Between a robot's last joint and its force sensor sits a short tubular body, Ø95 outside like the wrist, which also holds the tool's connectors. z = 0 is the lower edge of the wrist's rubber band, 7.7 wide in an 8 wide groove; the tool lies at negative z.

Requirements:
- Joint: a Ø85 h5 spigot, drawn at Ø84.98, from z = 7.4 to -1.5, with a Ø3 pin at 0°, midway between two of its 24 radial M3 countersunk screws, all at z = 3.1. A 1 mm O-ring under its chamfered end seals it. The band sits on Ø92.
- Sensor: a Ø95 disc against z = -79 with a Ø75.9 register, eight M3 screws on Ø83.2 that reach 7.2 in, and a Ø3 dowel standing 4 out at 11.25° from a screw. A 1 mm O-ring seals the register.
- Light ring: bore Ø89.3 to Ø89.5, z = -78.4 to -70, lit from inside at -73.5. Clear silicone bonds it on and seals it.
- At z = -29: M8 x 1 sockets with Ø16 collars at 0° and 180°, and an M12 x 1 button with a Ø15 collar at 90°.
- Inside: a Ø75 circuit board.
- Peak moment 107 N·m; IP54; 500 a year.

Nearly every face here is round about one axis, so I turn it from 6061-T6 and mill the rest.

The Ø76 bore clears the board and takes the sensor's register. That leaves a 9.5 mm wall, so the three fittings get 8.4 mm of thread below their flat spot faces. At the sensor's end a Ø89 neck carries the light ring. Its 6.5 mm wall holds the eight M3 threads, and eight Ø4 holes between them let the light out. A chamfer at the mouth makes room for the O-ring.

The joint's socket is a short lip, 3.5 mm thick and too stiff for M3 screws to draw in. I bore it as a close Ø85 H6 pilot, to be warmed by 30 K for assembly. Tightened to 1.4 N·m, a screw pulls with at least 2.4 kN. Closing the last play takes 0.6 kN of that at most; at a friction of 0.15 the rest grips with 0.15 × 1800 = 270 N, against 2 × 107 / (24 × 0.0425) = 210 N each.

CAD program (build123d, mm):

```python
"""Tool barrel."""

import math
from functools import cache
from build123d import *

class Sizes:
    def __init__(self, **sizes):
        self.__dict__.update(sizes)


LEAD_IN = 0.5
PILOT = 0.01
PITCH = {2: 0.4, 2.5: 0.45, 3: 0.5, 4: 0.7, 5: 0.8, 6: 1, 8: 1, 12: 1, 20: 1.5}  # fine from M8, for the sockets and the button
CLEARANCE = {2: 2.4, 2.5: 2.9, 3: 3.4, 4: 4.5, 5: 5.5, 6: 6.6}
SUNK_HEAD = {3: 5.6, 4: 7.5, 5: 11.2}  # DIN 965 for M3 and M4, whose small heads leave an edge in the narrow seams; else ISO 10642
SEAM_GAP = 0.6
HEAD_SINK = 0.1
SLOT_PLAY = 0.1
SEAM_CHAMFER = 1.4
WRIST_SEAM = Sizes(name="Wrist", r=47.5, band=8, seat=46, bore=42.5, room=39.5, floor=-1.5, play=PILOT, screw=(3, 10), count=24, level=3.1, pin=(3, 8), pin_out=3)
TOOL_HALO = (-79, -70)
TOOL_HALO_BORE = 44.5
SENSOR_FACE = -85
FITTING_Z, FITTING_SEAT = -29, 46.4
FITTINGS = ((0, 8, 18), (180, 8, 18), (90, 12, 16))  # angle, thread and spot face of the two sockets and the button
BARREL_ROOM, LIGHT_HOLE, LIGHT_Z = 38, 4, -73.5
SENSOR_CIRCLE = 41.6
SENSOR_SCREWS = 8
TOOL_DOWEL = (3, 8)
UP, DOWN = (Align.CENTER, Align.CENTER, Align.MIN), (Align.CENTER, Align.CENTER, Align.MAX)
FLIP = Rot(180, 0, 0)


def evenly(count, start=0):
    return [start + 360 * k / count for k in range(count)]


def on_circle(radius, z, angles):
    return [Rot(0, 0, a) * Pos(radius, 0, z) for a in angles]


def radially(radius, z, angles):
    """Places whose z points away from the axis."""
    return [place * Rot(0, 90, 0) for place in on_circle(radius, z, angles)]


def chamfered(points):
    """Corners (r, z); a third number breaks that corner."""
    out = []
    for k, (r, z, *size) in enumerate(points):
        if not size:
            out.append((r, z))
            continue
        for other in (points[k - 1], points[(k + 1) % len(points)]):
            f = size[0] / math.dist((r, z), other[:2])
            out.append((r + f * (other[0] - r), z + f * (other[1] - z)))
    return out


def section(points):
    with BuildSketch(Plane.XZ) as sketch:
        Polygon(*chamfered(points), align=None)
    return sketch.sketch


def revolved(sketch):
    with BuildPart() as body:
        revolve(sketch, Axis.Z)
    return body.part


def thread_depths(d, engaged):
    """Depth of the thread and of its core hole, for a screw that goes in so far."""
    return round(engaged + 2 * PITCH[d], 1), round(engaged + 5 * PITCH[d], 1)


def drill(places, d, depth):
    with Locations(*places):
        Cylinder(d / 2, depth, align=DOWN, mode=Mode.SUBTRACT)


def tap(places, d, engaged):
    thread, core = thread_depths(d, engaged)
    drill(places, d, thread)
    drill(places, d - PITCH[d], core)


def countersink_d(d):
    return SUNK_HEAD[d] + 2 * HEAD_SINK


def countersink(places, d, through):
    hole, cone, run_out = CLEARANCE[d] / 2, countersink_d(d) / 2, 0.6  # in a seam it runs out into the shoulder, under the band
    cutter = revolved(section([(0, run_out), (cone + run_out, run_out), (hole, hole - cone), (hole, -through), (0, -through)]))
    with Locations(*places):
        add(cutter, mode=Mode.SUBTRACT)


def seam_screws(seam, radius):
    return radially(radius, seam.level, evenly(seam.count, 180 / seam.count))


def slot_floor(seam):
    return seam.level - seam.pin[0] / 2 - 0.5


def socket(seam, at):
    """Adds the band's seat at that place, and cuts the bore, the pin's slot and the countersinks."""
    end = seam.band - SEAM_GAP
    bore = revolved(section([(0, seam.floor), (seam.bore, seam.floor), (seam.bore, end - LEAD_IN), (seam.bore + 2 * LEAD_IN, end + LEAD_IN), (0, end + LEAD_IN)]))
    with Locations(at):
        Cylinder(seam.seat, end, align=UP)
        add(bore, mode=Mode.SUBTRACT)
    with Locations(at * Pos(seam.seat, 0, slot_floor(seam))):
        Box(20, seam.pin[0] + SLOT_PLAY, seam.band, align=UP, mode=Mode.SUBTRACT)
    countersink([at * place for place in seam_screws(seam, seam.seat)], seam.screw[0], seam.seat - seam.bore + 1)


def barrel_profile():
    """Outside from the sensor's end to the socket's, then inside back."""
    seam, (low, high) = WRIST_SEAM, TOOL_HALO
    end = seam.band - SEAM_GAP
    outside = [(TOOL_HALO_BORE, low, 0.3), (TOOL_HALO_BORE, high), (seam.r, high), (seam.r, 0), (seam.seat, 0), (seam.seat, end)]
    inside = [(seam.bore, end, LEAD_IN), (seam.bore, seam.floor), (BARREL_ROOM, seam.floor), (BARREL_ROOM, low, SEAM_CHAMFER)]
    return outside, inside


def sensor_screws(z):
    return [place * FLIP for place in on_circle(SENSOR_CIRCLE, z, evenly(SENSOR_SCREWS))]


def rim_dowel(z):
    return [place * FLIP for place in on_circle(SENSOR_CIRCLE, z, [90 / SENSOR_SCREWS])]


def light_holes():
    return radially(TOOL_HALO_BORE, LIGHT_Z, evenly(SENSOR_SCREWS, 180 / SENSOR_SCREWS))


SENSOR_SCREW = (3, 10)
SENSOR_SCREW_SEAT = SENSOR_FACE + 3.2


@cache
def make_tool_barrel():
    with BuildPart() as shell:
        revolve(section(sum(barrel_profile(), [])), Axis.Z)
        socket(WRIST_SEAM, Location())
        for angle, thread, spot in FITTINGS:
            drill(radially(WRIST_SEAM.r, FITTING_Z, [angle]), spot, WRIST_SEAM.r - FITTING_SEAT)
            drill(radially(WRIST_SEAM.r, FITTING_Z, [angle]), thread, WRIST_SEAM.r - BARREL_ROOM + 1)
        drill(light_holes(), LIGHT_HOLE, TOOL_HALO_BORE - BARREL_ROOM + 1)
        tap(sensor_screws(TOOL_HALO[0]), SENSOR_SCREW[0], SENSOR_SCREW_SEAT + SENSOR_SCREW[1] - TOOL_HALO[0])
        drill(rim_dowel(TOOL_HALO[0]), TOOL_DOWEL[0], TOOL_DOWEL[1] / 2)
    return shell.part


result = make_tool_barrel()
```
